Between a robot's wrist drive and the square wrist box that it swings sits this one part, 100 a year. Take the fixed front face of the joint as datum, positive into the joint. The bearing's inner ring, 40 mm in bore, must be pressed at +6 mm; a lip seal runs on 48 mm just outside it. The drive's hub has a 20 mm spigot that comes out to +4 mm, and a 10 mm cable tube. Six places on a 31 mm circle hold four M4 screws and, opposite each other, two 4 mm dowels, all passing on into the box's wall. That wall, 90 mm wide and 3 mm thick with an 18 mm hole, lies at −5 mm. Peak torque is 110 N m, with rain and washing outside.

Bearing clamp, seal track and centring all share one axis, so the flange is turned from 6061 bar.

A 48 mm boss, 7 mm long, reaches into the joint. Its end presses the bearing's inner ring between 40 and 47 mm, and its side is the surface the seal runs on. A recess of 20 × 2.2 mm in the end takes the hub's spigot.

Outside, a disc of 80 × 4 mm starts 1 mm clear of the joint's fixed face and gives the box's wall a broad seat, so the thin wall is not bent round a small boss. An 18 mm spigot, 3 mm long, centres the wall. Metal on metal doesn't keep water out, so a film of jointing compound goes between disc and wall; without it, rain would creep to the screw holes and the 18 mm hole.

If the dowels carried all the torque, each would take 110 / 0.031 = 3.5 kN. Over the 11 mm hole here that is 81 MPa. The dowel holes are 4.03 mm, so the flange slides over the pins. They are drilled undersize in a jig with the screw holes and then reamed in it, since a drill alone cuts too wide for this fit.

The part in OpenSCAD (millimetres):

```openscad
// Wrist flange.

$fn = 192;

// wrist pitch, round a size 20 strain-wave set
face = 5;
land = 48;
hub_spigot = 20;
hub_circle = 31;
hub_screws = 6;
conduit = 10;
seat = face + 1;

WRIST_WALL = 3;
WRIST_FLANGE_T = 4;
CLEAR_M4 = 4.5;
SLIP = 0.04;  // off a spigot that slides into its bore

flange_d = 80;
spigot_d = 18 - SLIP;
dowel_d = 4.03;
edge = 0.4;  // lead-in on square outer edges
back = -1 - WRIST_FLANGE_T;
eps = 0.01;

// Half the section of the turned piece.
module section() {
    bottom = back - WRIST_WALL;
    step = seat - 2.2;
    polygon([
        [conduit / 2, bottom + edge],
        [conduit / 2 + edge, bottom],
        [spigot_d / 2 - edge, bottom],
        [spigot_d / 2, bottom + edge],
        [spigot_d / 2, back],
        [flange_d / 2 - edge, back],
        [flange_d / 2, back + edge],
        [flange_d / 2, -1 - edge],
        [flange_d / 2 - edge, -1],
        // where it clamps the bearing and takes the hub's spigot
        [land / 2, -1],
        [land / 2, seat - edge],
        [land / 2 - edge, seat],
        [hub_spigot / 2 + edge, seat],
        [hub_spigot / 2, seat - edge],
        [hub_spigot / 2, step],
        [conduit / 2 + edge, step],
        [conduit / 2, step - edge]
    ]);
}

// A plain hole through the plate, on the hub's circle.
module bore(angle, d) {
    rotate([0, 0, angle])
        translate([hub_circle / 2, 0, back - eps])
            cylinder(d = d, h = seat - back + 2 * eps, $fn = 96);
}

difference() {
    rotate_extrude() section();

    // The screws of the output plate, which leave two places to dowels.
    for (k = [0 : hub_screws - 1])
        bore(360 * k / hub_screws, k % (hub_screws / 2) == 0 ? dowel_d : CLEAR_M4);
}
```
